To keep the cleaner upright under water we need lift high in its body, on both sides. Each piece should displace at least 0.13 litre and weigh next to nothing. It sits on the cover of the motor box.

Datum: midway between two posts, level with the tops of the cover's ribs. The posts are 38 mm apart across the machine, about 8.2 mm thick at the ribs and 7.5 mm at their tops, 31.5 mm up. Each takes a tapping screw with a 12 mm washer. A rib runs under each post, from 13 mm ahead of it to well behind.

Free space reaches 51 mm to each side, 42 mm ahead, 14 mm behind and 41 mm up. Water pressure is up to 0.3 bar, and the water is chlorinated. The same piece must fit left and right; 40,000 a year.

Lift has to survive 3 m of depth for years, so the foam must be closed-cell and rigid; open or soft foam would fill or shrink. It is blown in a shut mould, which leaves a skin and forms the post holes at once.

The block is 96 x 48 mm at the top, about 2 mm more at the bottom for draft, and 32 mm high. Less its holes it displaces about 0.147 litre, or 1.4 N of lift before its own weight.

Most of the space is ahead of the posts, so the holes lie 14 mm behind the block's middle. They are even from side to side, and the same block fits left and right. Each hole tapers from 8.9 to 7.8 mm, a little wider than its post.

The block is 0.5 mm higher than the posts. The washers squeeze it by that much, so it can't rattle, while the screws tighten against the posts. Upper edges have a 3 mm radius.

The model, in CadQuery:

```python
"""Float.

The origin lies under the block's middle, level with the rib tops and 14 mm ahead of the point midway between the posts. Y points to the rear, Z up.
FLOAT_AT and FLOAT_POSTS are measured from the middle of the machine; only their differences count here.
"""

import math
import cadquery as cq

DRAFT = 1
SCREW = dict(d=3.5, length=13, head=6.6, pilot=2.75, clear=3.9, boss=7.5)
FLOAT = (96, 48, 32)
FLOAT_AT = (66, -82)
FLOAT_POSTS = [(47, -68), (85, -68)]


def tan(degrees):
    return math.tan(math.radians(degrees))


def post(at, height, d, draft=DRAFT):
    """A drafted core pin standing on z = 0, d across at its tip."""
    wide = d + 2 * height * tan(draft)
    return cq.Workplane("XY").center(*at).circle(wide / 2).extrude(height, taper=draft)


def pad(height, size, corner, draft=DRAFT):
    """A drafted block standing on z = 0, of that size at its tip."""
    grow = height * tan(draft)
    width, depth = [s + 2 * grow for s in size]
    outline = cq.Sketch().rect(width, depth).vertices().fillet(corner + grow)
    return cq.Workplane("XY").placeSketch(outline).extrude(height, taper=draft)


def make_float():
    block = pad(FLOAT[2], FLOAT[:2], 8, 2).faces(">Z").edges().fillet(3)
    for x, y in FLOAT_POSTS:
        at = (x - FLOAT_AT[0], y - FLOAT_AT[1])
        block = block.cut(post(at, FLOAT[2], SCREW["boss"] + 0.3))
    return block


result = make_float()
```
